The arm of a flask clamp is held in a lock on a laboratory stand, where it slides and rolls to set the clamp. Measure from its end inside the jaw.

- The jaw's channel is 7.4 mm wide with a round floor, and covers the first 24 mm.
- The lock is 22 mm long and has a V seat for rods of 7 to 10 mm. At the shortest reach it covers 39.5 to 61.5 mm.
- The lock must be able to move at least 60 mm further along the arm.
- Behind that, the arm needs about 100 mm for a hand, set slightly off the arm's line. A PVC sleeve 108 mm long, bored to suit the rod, is glued on there. It starts 1.2 mm behind the corner where the arm turns off its line, and the rod fills it to its end.
- Load: 3 N in the jaws, up to 170 mm from the lock's near face.
- Make 30,000 a year, for a bench wiped with water and ethanol.

A 7 mm rod is the one size that suits both neighbours: it lies in the 7.4 mm channel with 0.2 mm a side, and it is the smallest that the lock takes. The load bends it with 3 × 170 = 510 N mm, or 15 MPa, so strength does not ask for more.

It is S355 rod, cut, chamfered 0.5 mm at both ends and bent once. The front leg is 140 mm to the bend. The lock can move back from 61.5 mm to the start of the bend at 139 mm, about 77 mm, on straight rod.

The tail runs on for 109 mm at 6 degrees. The bend's 20 mm radius is nearly three times the rod's diameter and takes only about 1 mm of each leg. The rod is plated after it has been welded into the jaw.

The part in FreeCAD (millimetres):

```python
"""Shank."""

import math

import FreeCAD as App
import Part
from FreeCAD import Vector

SHANK_D = 7
SHANK_L, SHANK_KINK, SHANK_BEND_R = 140, 6, 20
SHANK_CHAMFER = 0.5
SLEEVE_L = 108
SLEEVE_X = 1.2
SHANK_TAIL = SLEEVE_X + SLEEVE_L


def polar(length, angle):
    return Vector(length * math.cos(math.radians(angle)), 0, -length * math.sin(math.radians(angle)))


# The bend takes this length off each straight
tangent = SHANK_BEND_R * math.tan(math.radians(SHANK_KINK / 2))
corner = Vector(SHANK_L, 0, 0)
bend_start = Vector(SHANK_L - tangent, 0, 0)
bend_end = corner + polar(tangent, SHANK_KINK)
tail_end = corner + polar(SHANK_TAIL, SHANK_KINK)

straight = Part.makeCylinder(SHANK_D / 2, SHANK_L - tangent, Vector(0, 0, 0), Vector(1, 0, 0))
section = Part.Face(Part.Wire(Part.makeCircle(SHANK_D / 2, bend_start, Vector(1, 0, 0))))
bend = section.revolve(bend_start - Vector(0, 0, SHANK_BEND_R), Vector(0, 1, 0), SHANK_KINK)
tail = Part.makeCylinder(SHANK_D / 2, SHANK_TAIL - tangent, bend_end, polar(1, SHANK_KINK))
shank = straight.multiFuse([bend, tail]).removeSplitter()

# Both end rims
rims = [
    e for e in shank.Edges
    if min((e.CenterOfMass - p).Length for p in (Vector(0, 0, 0), tail_end)) < 0.01
]
shank = shank.makeChamfer(SHANK_CHAMFER, rims)

result = shank
Part.show(result)
```
